An electric cylinder's thrust, up to 795 N either way, passes through this rod from the piston to the tool's socket. Taking its front end as datum, the socket seats there with an M16 x 1 stud 18 mm long. The piston seats against the rear end, 82.5 mm back, with a 16.47 mm pilot 3 mm long and then an M16 x 1 stud of 18 mm. A 10 mm ball screw comes in through the piston and reaches to 22 mm from the front end when the rod is fully in. Outside, the rod slides 50 mm at up to 450 mm/s through a 20 mm plain bush and a rubber wiper, with fine dust about. We build 3,000 cylinders a year.

The screw has to enter, so the rod is a tube. I take 304 stainless, turned, ground and hard-chromed, because bare 304 is soft for a surface that runs in a bush and a wiper in dust. Finished, it measures 20 f7 over the chrome, 19.959 to 19.980 mm, which leaves 0.01 to 0.11 mm in the bush once that is pressed into an H7 seat. The program draws it at 19.94 mm, to show the mean play of 0.06 mm against a bush of 20 mm.

The 14 mm bore clears the screw by 2 mm all round. Each end has 20 mm of M16 x 1 thread for the 18 mm studs, with a wall of about 2 mm outside it. At the rear, a 16.5 mm counterbore 3.5 mm deep takes the piston's pilot, so the pilot sets the alignment and the thread only pulls. The rear end face round it is the smallest section: 58 mm² after chamfers, or 14 MPa at 795 N.

The part in FreeCAD (millimetres):

```python
"""Piston rod."""

import FreeCAD as App
import Part
from FreeCAD import Vector

STROKE, OUT = 50, 9.5
OVERTRAVEL = 1  # to each bumper
EDGE = 0.4
LEAD_IN = 0.3
FINE = 1
COVER_GROOVE_W = 1.6
COVER_CLIP_MARGIN = 3.4
PLATE_T = 11
PLATE_GAP = 14.5  # to the body when retracted
PLATE_Y = -PLATE_GAP - OUT - PLATE_T
COVER_Y = COVER_CLIP_MARGIN + COVER_GROOVE_W
COVER_L = 22
ROD_D = 20
BUMPER_T, BUMPER_SEAT = 3.5, 2
PISTON_Y = COVER_Y + COVER_L - BUMPER_SEAT + BUMPER_T + OVERTRAVEL + STROKE - OUT
ROD_THREAD = 16
ROD_TAP = 20
ROD_PILOT_D = 16.5
ROD_PILOT_L = 3
SOCKET_L = 11.5
ROD_Y = PLATE_Y + PLATE_T + SOCKET_L
ROD_L, ROD_PLAY = PISTON_Y - ROD_Y, 0.06  # made to 20 f7 over its chrome, but drawn with the mean play in a 20 mm bush
ROD_BORE, ROD_CORE, ROD_PILOT_Z = 14, ROD_TAP + 2, ROD_L - ROD_PILOT_L - 0.5
ROD_IN = [
    (ROD_THREAD, ROD_TAP, 0.2), (ROD_THREAD - FINE, ROD_CORE, 0), (ROD_BORE, ROD_PILOT_Z - ROD_CORE, 0.5),
    (ROD_THREAD - FINE, ROD_PILOT_Z - ROD_TAP, 0), (ROD_THREAD, ROD_PILOT_Z), (ROD_PILOT_D, ROD_L, LEAD_IN),
]


def stepped(rows, bore=False):
    """Corners (radius, z) of a row of diameters, with every open edge chamfered."""
    way, points, start = -1 if bore else 1, [], 0
    for k, (d, end, *edge) in enumerate(rows):
        edge = edge[0] if edge else EDGE
        first, last = (min(edge, max(way * (d - rows[n][0]) / 2, 0)) if 0 <= n < len(rows) else edge for n in (k - 1, k + 1))
        points += [(d / 2 - way * first, start), (d / 2, start + first), (d / 2, end - last), (d / 2 - way * last, end)]
        start = end
    return list(dict.fromkeys(points))


def outline(points):
    corners = [Vector(x, 0, z) for x, z in points]
    return Part.Face(Part.makePolygon(corners + corners[:1]))


def half_section(outside, inside):
    return outline(stepped(outside) + stepped(inside, bore=True)[::-1])


outside = [(ROD_D - ROD_PLAY, ROD_L)]
inside = ROD_IN

result = half_section(outside, inside).revolve(Vector(0, 0, 0), Vector(0, 0, 1), 360)
Part.show(result)
```
